Needed: the crank through which a breaker's cam shaft compresses its closing springs.
- The shaft ends in a 14 mm square, 8 mm long, with a 4 mm cross hole at half its length. With the springs relaxed that hole lies level, front to back.
- In that position a steel pin with a 14 mm shank must be held rigidly, 25 mm straight below the shaft's axis.
- The springs load the pin with up to 1350 N, in a plane 21 mm outboard of the square's end. Torque peaks at about 30 N m.
- Room along the shaft is 9.5 mm: a bush flange lies 0.5 mm inboard of the square, and the 40 mm springs pass 1 mm outboard of its end.
- Nothing may sweep beyond 40 mm from the axis.
- One full turn an operation, 10,000 operations, 1,500 cranks a year.

The springs push well to one side of the crank, so it is bent sideways as well as turned. From their plane to the middle of the plate is 25 mm, which makes 1350 x 25 = 34 N m. If all of that reached the section through the square and the cross hole, it would see 33,750 / 167 = 202 MPa. S355 stands that in 8 mm plate; 6 mm would come to about 430 MPa and yield.

The outline is laser-cut. The square is then broached to 14.1 mm, for a close fit on the shaft, and the cross hole is reamed 0.02 mm under 4 mm so that a dowel stays in it and keeps the crank on.

The hub's 16 mm radius leaves 6 mm of steel outside the square's corners. The pin's end has a 13 mm radius, also 6 mm round the hole, and sweeps 38 mm. S355 welds readily, so the pin is welded in and both are zinc-plated together.

The part in FreeCAD (millimetres):

```python
"""Spring crank."""

import FreeCAD as App
import Part
from FreeCAD import Vector
from math import acos, atan2, cos, degrees, dist, radians, sin


def polar(centre, radius, angle):
    return Vector(centre[0] + radius * cos(radians(angle)), centre[1] + radius * sin(radians(angle)), 0)


def heading(a, b):
    return degrees(atan2(b[1] - a[1], b[0] - a[0]))


PLAY = 0.1  # the square hole is this much over the shaft's square
TIGHT = 0.02  # a dowel's hole is reamed this much under size
CRANK_SQUARE = 14
CRANK_T = 8
CRANK_R = 25


def lever(a, b):
    """Two circles (u, v, radius), joined by their common tangents."""
    way, spread = heading(a, b), degrees(acos((a[2] - b[2]) / dist(a[:2], b[:2])))
    back = [polar(a, a[2], way + turn) for turn in (spread, 180, -spread)]
    tip = [polar(b, b[2], way + turn) for turn in (-spread, 0, spread)]
    return Part.Face(Part.Wire([
        Part.Arc(*back).toShape(),
        Part.LineSegment(back[2], tip[0]).toShape(),
        Part.Arc(*tip).toShape(),
        Part.LineSegment(tip[2], back[0]).toShape(),
    ]))


crank = lever((0, 0, 16), (0, -CRANK_R, 13)).extrude(Vector(0, 0, CRANK_T))

side = CRANK_SQUARE + PLAY
square = Part.makeBox(side, side, CRANK_T + 2, Vector(-side / 2, -side / 2, -1))
eye = Part.makeCylinder(14 / 2, CRANK_T + 2, Vector(0, -CRANK_R, -1))
dowel = Part.makeCylinder((4 - TIGHT) / 2, 40, Vector(-20, 0, CRANK_T / 2), Vector(1, 0, 0))

result = crank.cut(square).cut(eye).cut(dowel)
Part.show(result)
```
